- Takes the ankle actuator's rod on a robot's foot and stiffens the front of its thin sole plate.
- Datum: floor below the ankle axis, mid-foot; y back, z up.
- Sole: flat top at z = 7, with countersunk M5 holes from below at x = 0, y = −148, −100 and −50.
- Rod end: Ø24 eye on a Ø8 pin at y = −56, z = 56. With its spacers it fills 20; the pin's shoulder is 30 long.
- Room: 50 wide between the ankle's cheeks. A switch block ends at y = −162. The shank sweeps a 44 mm radius round the ankle axis, at z = 75.
- Loads: 1,000 N peak, up or down, within 8° of the shank's line, which itself tilts by 30° either way; 160 N from the floor at the toe.
- Two a year, for a dry laboratory floor.

The pin needs a lug on each side, and the sole needs depth. Two 5 mm ribs on a common floor give both: they stand 20 apart for the rod end and run forward to y = −160, 30 high at the toe. The whole is 30 wide, to suit the pin.

It is milled from 6061: outline and pin hole from one side, then the slot from above. Each lug has corners of 10 mm radius and carries 500 N on 8 × 5 mm, or 12.5 MPa.

The floor is 7 thick, for the M5 threads. The rear screw stands only 6 from the pin, so it takes nearly all of an upward pull: 1,000 N on 14.2 mm² is 70 MPa, and about 90 MPa when the rod leans forward.

A long window, 84 × 13, lightens both ribs near mid-height, where bending stress is low. The back edge slopes, and stays outside the shank's sweep.

The part in CadQuery (millimetres):

```python
"""Foot spine. Two ribs on one floor; the ankle's rod end lies between their lugs."""

import cadquery as cq

ANKLE_Z = 75
LEAD_IN = 0.5
PIN_D = 8
CLEVIS_GAP, CLEVIS_W = 20, 30
ANKLE_PIN = (-56, 56)
EAR_CORNER = 5
PAD_T, SOLE_T, TOE, HEEL = 2, 5, -184, 51
SOLE_Z = PAD_T + SOLE_T
SPINE = [(-160, SOLE_Z), (-160, 37), (-84, 41), (-66, 67), (-45, 67), (-36, SOLE_Z)]
SPINE_FLOOR, SPINE_SCREWS, SPINE_LUG_R, SPINE_WINDOW, SPINE_WINDOW_AT = 7, (-148, -100, -50), 10, (84, 13), (-100, 26)

spine = (
    cq.Workplane("YZ")
    .polyline(SPINE)
    .close()
    .extrude(CLEVIS_W / 2, both=True)
    .edges("|X")
    .edges(cq.selectors.BoxSelector((-CLEVIS_W, -90, 40), (CLEVIS_W, -40, 70)))
    .fillet(SPINE_LUG_R)
    .edges("|X")
    .edges("<Y")
    .edges(">Z")
    .fillet(EAR_CORNER)
)

window = cq.Workplane("YZ").center(*SPINE_WINDOW_AT).slot2D(*SPINE_WINDOW).extrude(CLEVIS_W, both=True)
pin = cq.Workplane("YZ").center(*ANKLE_PIN).circle(PIN_D / 2).extrude(CLEVIS_W, both=True)
gap = cq.Workplane("XY", origin=(0, TOE, SOLE_Z + SPINE_FLOOR)).box(
    CLEVIS_GAP, HEEL - TOE, ANKLE_Z - SOLE_Z - SPINE_FLOOR, centered=(True, False, False)
)
screws = (
    cq.Workplane("XY")
    .pushPoints([(0, y) for y in SPINE_SCREWS])
    .circle(5 / 2)
    .extrude(ANKLE_Z)
)

spine = spine.cut(window).cut(pin).cut(gap).cut(screws)

# The pin hole is the smallest round edge on the outer faces.
spine = (
    spine.faces("<X or >X")
    .edges("%CIRCLE")
    .edges(cq.selectors.RadiusNthSelector(0))
    .chamfer(LEAD_IN)
)

result = spine
```
